At the tail of a 5-inch quadcopter, one fitting carries a 22 x 22 x 8 mm GPS module with a view of the sky, two 4 mm antenna tubes, an SMA bulkhead with an 8 mm hexagon, and a T antenna whose middle is 4.5 mm thick; all go in by hand and should survive a tail-first crash. It mounts on two posts, 5 mm across, standing at (±10.2, 0) between plates 25 mm apart, measured from a datum midway between their feet with y aft. The lower plate ends at y = 4.6, the upper at 5.2, and a bumper under the lower one at 6.6. Propellers sweep discs of 65 mm radius about (±88.4, 9), and we make 800 a year.

Most items here are held by a squeeze, and all have to survive a crash, so the fitting is TPU, moulded in one piece. The mould parts on the middle plane, with slides from above and below, so the hollows open up, down or sideways.

Sleeves 25.2 mm tall are nipped 0.2 mm between the plates, and their bores tighten to 4.8 mm on the 5 mm posts. The GPS pocket is 21.8 mm long, to nip the module, and 25.1 mm wide, to leave 3 mm for its plug. Tilting it 29 degrees lets the pocket's upright ends lean over the module as two lips.

The antenna tubes press into 3.7 mm bores, slit below for their wires. The SMA bulkhead is laid into an open channel 8.1 mm wide, which stops its hexagon turning. Two rings with 4.2 mm bores, one of them slit to let the stem pass, grip the T antenna. The whole fitting stays about 9 mm clear of the discs.

CAD program (CadQuery, mm):

```python
"""Tail holder. Sleeves that grip the rear standoffs and are nipped between the plates, a GPS pocket, two whip tubes,
an SMA socket on a channel, and two rings for a T antenna."""

import math
import cadquery as cq

STANDOFF_L = 25
STANDOFF_D = 5
SQUEEZE = 0.2  # the sleeves are so much taller than the posts, and their bores so much narrower
LEAD_IN = 0.4
DRAFT = 0.6  # degrees, for the mould
POST_X = 10.2
HEXAGON_FLATS = 8.1  # holds the 8 mm hexagon of an SMA bulkhead
TAIL_H, TAIL_SLEEVE_D, TAIL_BORE, TAIL_WINDOW, TAIL_WINDOW_TURN = STANDOFF_L + SQUEEZE, 8.5, STANDOFF_D - SQUEEZE, (4.2, 9), 30
TAIL_NECK = [(3, 3.9, 0), (5, 3.9, 0), (14, 8.4, 3), (29.6, 3.8, 3), (35.9, 9.4, 0), (35.6, 25.2, 0), (10.4, 27.2, 0), (7, 24.4, 0), (3, 24.4, 0)]
TAIL_NECK_W, TAIL_WALL = 23, 1.4
TAIL_SHOULDER, TAIL_SHOULDER_W = [(28.6, 13.4, 0), (35.7, 15, 0), (35.5, 25.1, 0), (33, 24, 0)], 26  # fills the nook between GPS box and tubes
TAIL_ROOM = [(0, -9), (33.5, -9), (33.1, 20.4), (30.3, 15.4), (29.2, 15.4), (29, 20), (11.7, 29), (11.5, 26), (7.6, 23), (0, 23)]  # for the leads, open below
GPS_CORNER, GPS_TILT, GPS_BOX, GPS_EDGE = (8.1, 27.6), 29, (28.2, 25, 11.4), 0.5
GPS_POCKET, GPS_LIP = (25.1, 21.8, 8.1), 1.2  # nips a 22 x 22 x 8 GPS module under two lips, with room beside it for its plug
WHIP_TIP, WHIP_TILT, WHIP_SPLAY, WHIP_L, WHIP_D = (16.7, 43.3, 23.3), 48, 25, 24.5, 7.2
WHIP_BORE, WHIP_SLIT, WHIP_DEPTH = 3.7, 3.2, 13  # grips a 4 mm antenna tube
WHIP_COLLAR, WHIP_GROOVE_R, WHIP_GROOVE_DEPTH = 2, 1, 0.2
SMA_TIP, SMA_TILT, SMA_D, SMA_BORE, SMA_L, SMA_SEAT = (52.4, 18.4), 45, 12, 6.5, 3.5, 2.2  # SMA bulkhead, 1/4-36
SMA_WEB, SMA_WEB_PLAN = [(35, 9, 0), (49, 20.4, 0), (47.7, 21.7, 0), (33.4, 10.6, 0)], [(8, 33), (10, 45), (10, 50)]
SMA_KEEL, SMA_KEEL_W, SMA_CHANNEL_L = [(32, 6.2, 0), (42, 6, 12), (54.6, 14.2, 0), (47.6, 20.6, 0), (33, 9.6, 0)], 11.4, 26
T_TUBE, T_TUBE_D, T_TUBE_BORE, T_TUBE_L = (16.4, 0.8), 9, 4.2, 25  # grips a T antenna's 4.5 mm middle
T_GAP, T_SLIT = 17, 3  # the antenna slides in from the right; its stem passes that ring's slit and lies in the gap
T_LUG, T_LUG_W = [(11.6, 7.6, 0), (13.4, 1, 0), (19.2, 2.6, 0), (19.8, 7.4, 0), (14, 8.8, 0)], 22


def profile(corners):
    """A flat outline with straight sides between the corners (x, y, radius)."""
    wire = cq.Wire.makePolygon([cq.Vector(x, y, 0) for x, y, _ in corners], close=True)
    for x, y, radius in corners:
        if radius:
            corner = [v for v in wire.Vertices() if (v.Center() - cq.Vector(x, y, 0)).Length < 1e-5]
            wire = wire.fillet2D(radius, corner)
    return wire


def both_halves(half):
    return half + [(-x, y) for x, y in half[::-1] if x]


SLOPE = math.tan(math.radians(DRAFT))
YZ = cq.Plane.named("YZ").location
WHIP_TIPS = [cq.Location((side * WHIP_TIP[0], *WHIP_TIP[1:]), (0, 0, -side * WHIP_SPLAY)) for side in (1, -1)]  # y runs along a tube in plan
WHIP_LEAN = cq.Location((0, 0, 0), (-WHIP_TILT, 0, 0))
AT_SMA = cq.Plane(cq.Location((0, *SMA_TIP), (-SMA_TILT, 0, 0)))


def drafted(wire, length, taper=DRAFT):
    """A prism along z from an outline on XY. It narrows by the taper and keeps its corners sharp."""
    end = wire.offset2D(-abs(length) * math.tan(math.radians(taper)), "intersection")[0]
    return cq.Solid.makeLoft([wire, end.translate(cq.Vector(0, 0, length))])


def across(wire, width):
    """A prism from an outline in (y, z), widest at x = 0."""
    half = drafted(wire, width / 2)
    return cq.Workplane(obj=half.fuse(half.mirror("XY")).moved(YZ))


def widening(d, length):
    """The two radii and the length of a pin that widens from d by the draft."""
    return d / 2, d / 2 + length * SLOPE, length


def in_gps_pocket(along, up):
    """A corner (y, z), measured from the front of the GPS pocket's floor."""
    u, h = (GPS_BOX[1] - GPS_POCKET[1]) / 2 + along, TAIL_WALL + up
    c, s = math.cos(math.radians(GPS_TILT)), math.sin(math.radians(GPS_TILT))
    return GPS_CORNER[0] + u * c + h * s, GPS_CORNER[1] - u * s + h * c


def tail_gps_mouth():
    """The pocket as far as it is open from above. Its upright ends lean over the tilted module, and are the two lips."""
    width, length, depth = GPS_POCKET
    front, rear, low, top = in_gps_pocket(GPS_LIP, depth), in_gps_pocket(length, depth), in_gps_pocket(length, 0), 2 * TAIL_H
    under_front = in_gps_pocket(GPS_LIP + depth * math.tan(math.radians(GPS_TILT)), 0)
    section = [under_front, low, rear, (rear[0] + (top - rear[1]) * SLOPE, top), (front[0] - (top - under_front[1]) * SLOPE, top)]
    sides = both_halves([(width / 2 + (z - low[1]) * SLOPE, z) for z in (0, top)])
    return (
        cq.Workplane("YZ").polyline(section).close().extrude(width, both=True)
        .intersect(cq.Workplane("XZ").polyline(sides).close().extrude(top, both=True))
    )


def tail_gps_nook():
    """The pocket under its front lip. It runs out through the right wall, as a window for the module's lead."""
    width, _, depth = GPS_POCKET
    reach = GPS_LIP + LEAD_IN
    corners = ((0, 0), (reach + depth * math.tan(math.radians(GPS_TILT)), 0), (reach, depth), (0, depth))
    section = profile([(*in_gps_pocket(*at), 0) for at in corners])
    return cq.Workplane(obj=drafted(section, width / 2).moved(YZ)).union(drafted(section, -width, -DRAFT).moved(YZ))


def tail_room():
    """The neck's hollow. Its walls are thicker over the two rings."""
    half, rib = TAIL_NECK_W / 2 - TAIL_WALL, T_TUBE_D / 2 + LEAD_IN
    plan = [(half, 0), (half, T_TUBE[0] - rib), (T_GAP / 2, T_TUBE[0] - rib), (T_GAP / 2, T_TUBE[0] + rib), (half, T_TUBE[0] + rib), (half, SMA_TIP[0])]
    return (
        cq.Workplane("XY", origin=(0, 0, TAIL_ROOM[0][1]))
        .polyline(both_halves([(x + LEAD_IN / 2, y) for x, y in plan])).close()
        .extrude(2 * TAIL_H, taper=DRAFT)
        .intersect(cq.Workplane("YZ").polyline(TAIL_ROOM).close().extrude(TAIL_NECK_W, both=True))
    )


def tail_sma_channel():
    """Open below for its whole length. The bulkhead is laid in and pushed up to the seat, and the walls hold its hexagon."""
    flat = HEXAGON_FLATS / 2
    eave = flat * math.tan(math.radians(30))
    section = both_halves([(0, -2 * eave), (flat, -eave), (flat + 2 * SMA_D * SLOPE, SMA_D - eave)])
    return cq.Workplane(AT_SMA).workplane(offset=-SMA_SEAT).polyline(section).close().extrude(-SMA_CHANNEL_L)


def tail_post_pin(side):
    """A sleeve's bore. It is tightest at the foot of its window, and widens from there both up and down."""
    waist, half = TAIL_WINDOW[1], TAIL_WINDOW[0] / 2
    window = (
        cq.Workplane("XZ")
        .polyline(both_halves([(half - (TAIL_H - waist) * SLOPE, waist), (half, TAIL_H)])).close()
        .extrude(TAIL_SLEEVE_D)
        .edges("|Y").edges("<Z").fillet(half - LEAD_IN)
        .rotate((0, 0, 0), (0, 0, 1), side * TAIL_WINDOW_TURN)
    )
    return (
        cq.Workplane(obj=cq.Solid.makeCone(*widening(TAIL_BORE, TAIL_H - waist), cq.Vector(0, 0, waist), cq.Vector(0, 0, 1)))
        .union(window)
        .union(cq.Solid.makeCone(*widening(TAIL_BORE, waist), cq.Vector(0, 0, waist), cq.Vector(0, 0, -1)))
        .union(cq.Solid.makeCone(STANDOFF_D / 2 + LEAD_IN, STANDOFF_D / 2 - LEAD_IN, 2 * LEAD_IN))
        .translate((side * POST_X, 0, 0))
    )


def tail_whip_way():
    """A whip tube's bore about its tip. Behind a closed collar it is slit below, where the antenna's wire comes in."""
    reach = WHIP_DEPTH * math.sin(math.radians(WHIP_TILT))
    slit = cq.Workplane("XY").center(0, (WHIP_D - WHIP_L) / 2).rect(WHIP_SLIT - reach * SLOPE, WHIP_L).val()
    lean = cq.Plane(WHIP_LEAN)
    behind_collar = (
        cq.Workplane(lean).workplane(offset=-WHIP_COLLAR)
        .center(0, WHIP_L).rect(WHIP_D, 2 * WHIP_L).extrude(-2 * WHIP_L)
    )
    before_end = (
        cq.Workplane(cq.Plane((0, -reach, -reach), (1, 0, 0), (0, 1, -SLOPE)))
        .rect(4 * WHIP_L, 4 * WHIP_L).extrude(4 * WHIP_L)
    )
    return (
        cq.Workplane(obj=drafted(slit, -WHIP_L, -DRAFT))
        .intersect(behind_collar)
        .union(cq.Workplane(lean).circle(WHIP_BORE / 2).extrude(-WHIP_L))
        .intersect(before_end)
    )


rings = across(profile(T_LUG), T_LUG_W)
t_middle = cq.Vector(0, *T_TUBE)
for side in (1, -1):
    rings = rings.union(
        cq.Solid.makeCone(T_TUBE_D / 2, T_TUBE_D / 2 - T_TUBE_L / 2 * SLOPE, T_TUBE_L / 2, t_middle, cq.Vector(side, 0, 0))
    )
for side in (1, -1):
    rings = rings.cut(
        cq.Solid.makeCone(*widening(T_TUBE_BORE - T_GAP * SLOPE, T_TUBE_L), t_middle, cq.Vector(side, 0, 0))
    )
t_slit = cq.Workplane("XY").center(T_TUBE[0], T_TUBE[1] - T_TUBE_D / 2).rect(T_SLIT, T_TUBE_D).val()
rings = rings.cut(drafted(t_slit, -T_TUBE_L, -DRAFT).moved(YZ))

part = across(profile(SMA_WEB), TAIL_NECK_W).intersect(
    cq.Workplane("XY").polyline(both_halves(SMA_WEB_PLAN)).close().extrude(TAIL_H, taper=DRAFT)
)
for outline, width in ((TAIL_NECK, TAIL_NECK_W), (TAIL_SHOULDER, TAIL_SHOULDER_W), (SMA_KEEL, SMA_KEEL_W)):
    part = part.union(across(profile(outline), width))

gps_box = profile([(y, z, GPS_EDGE) for y, z in ((0, 0), (GPS_BOX[1], 0), GPS_BOX[1:], (0, GPS_BOX[2]))])
part = part.union(across(gps_box.moved(cq.Location((*GPS_CORNER, 0), (0, 0, -GPS_TILT))), GPS_BOX[0]))

whip_tube = cq.Workplane("XY").circle(WHIP_D / 2).extrude(-WHIP_L).val()
whip_groove = cq.Solid.makeTorus(
    WHIP_D / 2 + WHIP_GROOVE_R - WHIP_GROOVE_DEPTH, WHIP_GROOVE_R, cq.Vector(0, 0, -WHIP_COLLAR - WHIP_GROOVE_R), cq.Vector(0, 0, 1)
)
for tip in WHIP_TIPS:
    part = part.union(whip_tube.moved(tip * WHIP_LEAN))
for tip in WHIP_TIPS:
    part = part.cut(whip_groove.moved(tip * WHIP_LEAN))

part = (
    part.union(cq.Workplane(AT_SMA).circle(SMA_D / 2).extrude(-SMA_L))
    .cut(cq.Workplane(AT_SMA).circle(SMA_BORE / 2).extrude(-SMA_L))
    .union(rings)
    .cut(tail_gps_mouth())
    .cut(tail_gps_nook())
    .cut(tail_room())
    .cut(tail_sma_channel())
)
for side in (1, -1):
    part = part.union(cq.Solid.makeCone(*widening(TAIL_SLEEVE_D, TAIL_H), cq.Vector(side * POST_X, 0, 0), cq.Vector(0, 0, 1)))
for side in (1, -1):
    part = part.cut(tail_post_pin(side))
for tip in WHIP_TIPS:
    part = part.cut(cq.Workplane(obj=tail_whip_way().val().moved(tip)))

result = part
```
